- Needed: 10,000 a year of the panel that closes the rear of a battery tower's base.
- Datum: the ground and the tower's middle, with the feet screwed right in.
- It fills a gap 490 mm wide between the ends of the base's 1.2 mm side wall, flush with their outer faces. The joints must be tight and smooth.
- The frame that carries the tower lies on its top edge, underside at 38.5 mm. The lower edge is at 2 mm, and a floor sheet meets the inside at 14 mm.
- Two vertical straps, 30 mm wide, lie on its outer face, 150 mm either side of the middle. An M5 bolt holds each at a height of 27 mm. The bolts go in from behind, when the base is already closed.
- Strap pull: gas can lift the top unit with 340 N, and its weight takes 100 N. Allow the remaining 240 N on one strap.
- Hosed water, 0 to 40 °C.

This panel continues the base's wall and anchors the two straps. I stamp it from 1.2 mm DC01, the same thickness as the wall it joins, so both faces lie flush when the seams are ground. It is powder coated after welding.

The bolts are fitted when nobody can reach behind the panel, and 1.2 mm of sheet holds only one and a half turns of M5. So there are two 6.4 mm holes for clinch nuts, 150 mm either side of the middle and 25 mm above the lower edge. A nut's shank reaches 0.9 mm into the sheet, so with all 240 N on one strap the hole's edge sees 240 / (6.4 × 0.9) = 42 MPa.

The panel is 36.5 mm high. Its lower edge is turned in along the full 490 mm, reaching 7 mm from the outer face, because the floor sheet supports the panel only from 12 mm up.

CAD program (FreeCAD, mm):

```python
"""Base back. Its lower edge lies on z = 0, which is 2 mm above the ground; x and y start at the tower's middle, and +y points to the rear."""

import math

import FreeCAD as App
import Part
from FreeCAD import Vector

WIDTH = 540
DEPTH = 350
BASE_H = 40
WALL_T = 1.2
RIM_T = 1.5
CLINCH_HOLE = {5: 6.4, 6: 8.7}
SIDES = (-1, 1)
RETURN = 25  # the wall turns in so far at the back, to a seam that is welded and ground flush
FOOT_W = 7
TIE_X = 150
BASE_TIE_Z = 27
BASE_GAP = 2

height = BASE_H - BASE_GAP - RIM_T
tie_z = BASE_TIE_Z - BASE_GAP

half = WIDTH / 2 - RETURN
y = DEPTH / 2
foot_y = y - FOOT_W

# the bend has an inside radius of one thickness
r_in = WALL_T
r_out = r_in + WALL_T
bend_y = y - r_out
bend_z = r_out


def on_bend(r, angle):
    """Point on the bend at radius r, angle in degrees from +y towards +z."""
    a = math.radians(angle)
    return Vector(-half, bend_y + r * math.cos(a), bend_z + r * math.sin(a))


outer_top = Vector(-half, y, height)
inner_top = Vector(-half, y - WALL_T, height)
outer_foot = Vector(-half, foot_y, 0)
inner_foot = Vector(-half, foot_y, WALL_T)

section = Part.Wire([
    Part.LineSegment(outer_top, on_bend(r_out, 0)).toShape(),
    Part.Arc(on_bend(r_out, 0), on_bend(r_out, -45), on_bend(r_out, -90)).toShape(),
    Part.LineSegment(on_bend(r_out, -90), outer_foot).toShape(),
    Part.LineSegment(outer_foot, inner_foot).toShape(),
    Part.LineSegment(inner_foot, on_bend(r_in, -90)).toShape(),
    Part.Arc(on_bend(r_in, -90), on_bend(r_in, -45), on_bend(r_in, 0)).toShape(),
    Part.LineSegment(on_bend(r_in, 0), inner_top).toShape(),
    Part.LineSegment(inner_top, outer_top).toShape(),
])
sheet = Part.Face(section).extrude(Vector(2 * half, 0, 0))

for s in SIDES:
    hole = Part.makeCylinder(
        CLINCH_HOLE[5] / 2, 3 * WALL_T, Vector(s * TIE_X, y - 2 * WALL_T, tie_z), Vector(0, 1, 0)
    )
    sheet = sheet.cut(hole)

result = sheet
Part.show(result)
```
